Carrier for the power electronics of a driverless vehicle. It slides out at the rear for service. x from the centreline, y from mid-length, z from the floor.

It slides on a floor at z 45.4, through a hatch 372 wide, open up to z 272, in a wall whose outer face is y 585.2, and is held there by M5 at x ±212, z 225 and 272. A battery 210 wide lies below, up to z 120.4. The bar that holds it crosses the hatch outside, at z 64 to 100, and comes off before the drawer slides out. The deck is at z 293.7.

Three docking plugs (cut-out 112 x 35, M5 at ±69) face inward at y 104: x ±85, z 244, and x 0, z 196. The end cover needs M5 at x ±55 and ±165, z 182.5; camera leads pass out.

Load, about 5 kg: three drives 80 x 140 x 40, converter 100 x 150 x 40, two contactors 56 x 62 high, fuse block and chopper 100 x 45 x 40, resistor 50 x 36, board 100 x 130. One a vehicle, 60 a year.

The battery sets the shape. The tray has to bridge it, so its sides are bent down as runners that stand on the floor, 370 apart outside, 1 mm inside the hatch on each side. The tray's underside clears the battery by 4.8.

Two more bends make the ends. The inner flange stands up to z 270 and carries the plugs. The outer panel, 456 wide, overlaps the hatch and stops against the wall, so its four screws draw the plugs home and fix their depth. Two windows, 60 x 36, let the camera leads out.

I use 5052 sheet, 4.76 thick: it bends at a 6.35 radius, carries heat away from the drives, and is thick enough to tap M4 and M3 for every unit. Laser and brake need no tooling.

The model, in CadQuery:

```python
"""Power drawer."""

import cadquery as cq

STOUT = 3.42
PLATE = 4.76
HEAVY = 6.35
CLEAR = {3: 3.4, 4: 4.5, 5: 5.5, 6: 6.6, 8: 9, 10: 11}  # clearance holes
SIDES = (-1, 1)
CORNERS = ((-1, -1), (1, -1), (1, 1), (-1, 1))
BASE_Y = 650
SLOT_LOW, SLOT_TOP, SLOT_DEPTH = 165, 200, 60
SLOT_MID = (SLOT_LOW + SLOT_TOP) / 2
END_COVER_SCREWS = (-165, -55, 55, 165)
FLOOR_Z = 42
FLOOR_T = STOUT
FLOOR_TOP = FLOOR_Z + FLOOR_T
WALL_Y = BASE_Y - SLOT_DEPTH - PLATE
HATCH_TOP = 272
HATCH_SCREW_X = 212
HATCH_SCREW_Z = (225, 272)
TRAY_X, TRAY_FROM, TRAY_Z, PANEL_PORT_X, PANEL_PORT_Z = 185, 104, 130, 120, 245
CONNECTOR_X = 85
CONNECTOR_SIZE = (111, 34)
CONNECTOR_SCREW = 69
DOCKING_Z = 244
POWER_DOCKING_Z = 196
UNITS = {  # width, length, height, places
    "Servo drive": (80, 140, 40, [(-120, 205), (0, 235), (120, 205)]),
    "Converter": (100, 150, 40, [(-120, 400)]),
    "Contactor": (56, 56, 62, [(-32, 370), (32, 370)]),
    "Fuse block": (100, 45, 40, [(0, 458)]),
    "Precharge resistor": (50, 36, 25, [(35, 535)]),
    "Brake chopper": (100, 45, 40, [(-110, 535)]),
}
UNIT_EAR = 8
BOARD_AT = (122, 400)
BOARD_HOLES = [(sx * 45, sy * 60) for sx, sy in CORNERS]


def front(y):
    """Workplane with (x, z), facing -y."""
    return cq.Workplane("XZ", origin=(0, y, 0))


def rounded(y, spots, du, dv, r):
    """Rounded rectangles, one plate thick, from y towards -y."""
    return front(y).pushPoints(spots).rect(du, dv).extrude(PLATE).edges("|Y").fillet(r)


def circles(y, spots, d):
    """Round cutters, one plate thick, from y towards -y."""
    return front(y).pushPoints(spots).circle(d / 2).extrude(PLATE)


DOCKING_SPOTS = [(-CONNECTOR_X, DOCKING_Z), (0, POWER_DOCKING_Z), (CONNECTOR_X, DOCKING_Z)]


def unit_screws(name):
    _, length, _, places = UNITS[name]
    return [(x, y + s * (length / 2 + UNIT_EAR)) for x, y in places for s in SIDES]


def drawer(units):
    """A tray on two runners, with a panel at its outer end and a flange for the docking plugs at its inner one."""
    panel, underside, r = WALL_Y + PLATE, TRAY_Z - PLATE, HEAVY

    runners = (
        front(570)
        .polyline([
            (TRAY_X, FLOOR_TOP),
            (TRAY_X, TRAY_Z),
            (-TRAY_X, TRAY_Z),
            (-TRAY_X, FLOOR_TOP),
            (-TRAY_X + PLATE, FLOOR_TOP),
            (-TRAY_X + PLATE, underside),
            (TRAY_X - PLATE, underside),
            (TRAY_X - PLATE, FLOOR_TOP),
        ])
        .close()
        .extrude(570 - (TRAY_FROM + 20))
        .edges("|Y").edges(">>Z[1]").fillet(r)
        .edges("|Y and >Z").fillet(r + PLATE)
    )
    bed = (
        cq.Workplane("YZ", origin=(-(TRAY_X - 13), 0, 0))
        .polyline([
            (TRAY_FROM, HATCH_TOP - 2),
            (TRAY_FROM, underside),
            (panel, underside),
            (panel, 288),
            (WALL_Y, 288),
            (WALL_Y, TRAY_Z),
            (TRAY_FROM + PLATE, TRAY_Z),
            (TRAY_FROM + PLATE, HATCH_TOP - 2),
        ])
        .close()
        .extrude(2 * (TRAY_X - 13))
        .edges("|X").edges(">>Z[1]").fillet(r)
        .edges("|X and <Z").fillet(r + PLATE)
    )
    tray = runners.union(bed).union(rounded(panel, [(0, (145 + 288) / 2)], 2 * 228, 288 - 145, 6))

    # panel
    hatch_screws = [(s * HATCH_SCREW_X, z) for s in SIDES for z in HATCH_SCREW_Z]
    ports = [(s * PANEL_PORT_X, PANEL_PORT_Z) for s in SIDES]
    tray = (
        tray.cut(circles(panel, hatch_screws, CLEAR[5]))
        .cut(circles(panel, [(x, SLOT_MID) for x in END_COVER_SCREWS], 5))
        .cut(rounded(panel, ports, 60, 36, 12))
    )

    # docking flange
    docking_screws = [(x + s * CONNECTOR_SCREW, z) for x, z in DOCKING_SPOTS for s in SIDES]
    tray = (
        tray.cut(rounded(TRAY_FROM + PLATE, DOCKING_SPOTS, CONNECTOR_SIZE[0] + 1, CONNECTOR_SIZE[1] + 1, 3))
        .cut(circles(TRAY_FROM + PLATE, docking_screws, 5))
    )

    # screws of the units and of the board
    floor = cq.Workplane("XY", origin=(0, 0, underside))
    screws = [p for name in units for p in unit_screws(name)]
    board_screws = [(BOARD_AT[0] + x, BOARD_AT[1] + y) for x, y in BOARD_HOLES]
    return (
        tray.cut(floor.pushPoints(screws).circle(4 / 2).extrude(PLATE))
        .cut(floor.pushPoints(board_screws).circle(3 / 2).extrude(PLATE))
    )


result = drawer(UNITS)
```
